Two gear trains in a robot arm each have an idler gear, 40 mm wide, that runs at up to 2,000 rpm on two ball bearings of 35 x 72 x 17 mm set flush with its ends; this part carries the bearings from one side only. It stands on a machined face, the datum, with a 30 mm hole 9 mm deep and solid iron to 45 mm below the face; the gear must begin 22 mm above the face, and a cover closes the case at 85 mm. The neighbouring gears push the idler sideways with up to 5 kN at its middle, the case is filled with grease, and 60 pieces are needed a year.

The pin is a cantilever, so I check its root first. The load acts 20 mm above the shoulder of the bearing seat: 5 kN x 20 mm on a 35 mm section with a 13.5 mm bore gives about 24 MPa. Tempered 42CrMo4 bar, turned in one piece, has ample reserve.

An 8 mm spigot centres the pin in the hole. A 45 mm collar, 22 mm high, sets the gear's height and gives the pin a broad foot. It touches only the inner ring of the lower bearing. The seat above is 40 mm long, the same as the gear, so a washer on the end holds the upper inner ring and seats on the pin.

One M12 screw through the middle clamps washer, pin and foot to the iron. With washer and head the stack is 82 mm high and clears the cover.

The model, in CadQuery:

```python
"""Idler pin, upright along z from the spigot's end; the machined face it stands on is at z = 8."""

import cadquery as cq

SLIP = 0.06
GRIP = 0.02
CLEAR = {3: 3.2, 4: 4.5, 6: 6.6, 8: 9, 10: 11, 12: 13.5, 16: 17.5, 20: 22, 24: 26}  # ISO 273
GEAR_BEARING = (35, 72, 17)
IDLER_SPIGOT, IDLER_COLLAR = 8, 22
EDGE = 0.5  # chamfer of every outside corner

result = (
    cq.Workplane("XY")
    .circle((30 - SLIP / 2) / 2)
    .extrude(IDLER_SPIGOT)
    .faces(">Z")
    .workplane()
    .circle(45 / 2)
    .extrude(IDLER_COLLAR)
    .faces(">Z")
    .workplane()
    .circle((GEAR_BEARING[0] + GRIP / 2) / 2)
    .extrude(40)
    .faces(">Z")
    .workplane()
    .hole(CLEAR[12])
    # both ends, outside and in the bore
    .faces("<Z or >Z")
    .edges()
    .chamfer(EDGE)
    # the collar's two rims
    .edges(cq.selectors.RadiusNthSelector(-1))
    .chamfer(EDGE)
)
```
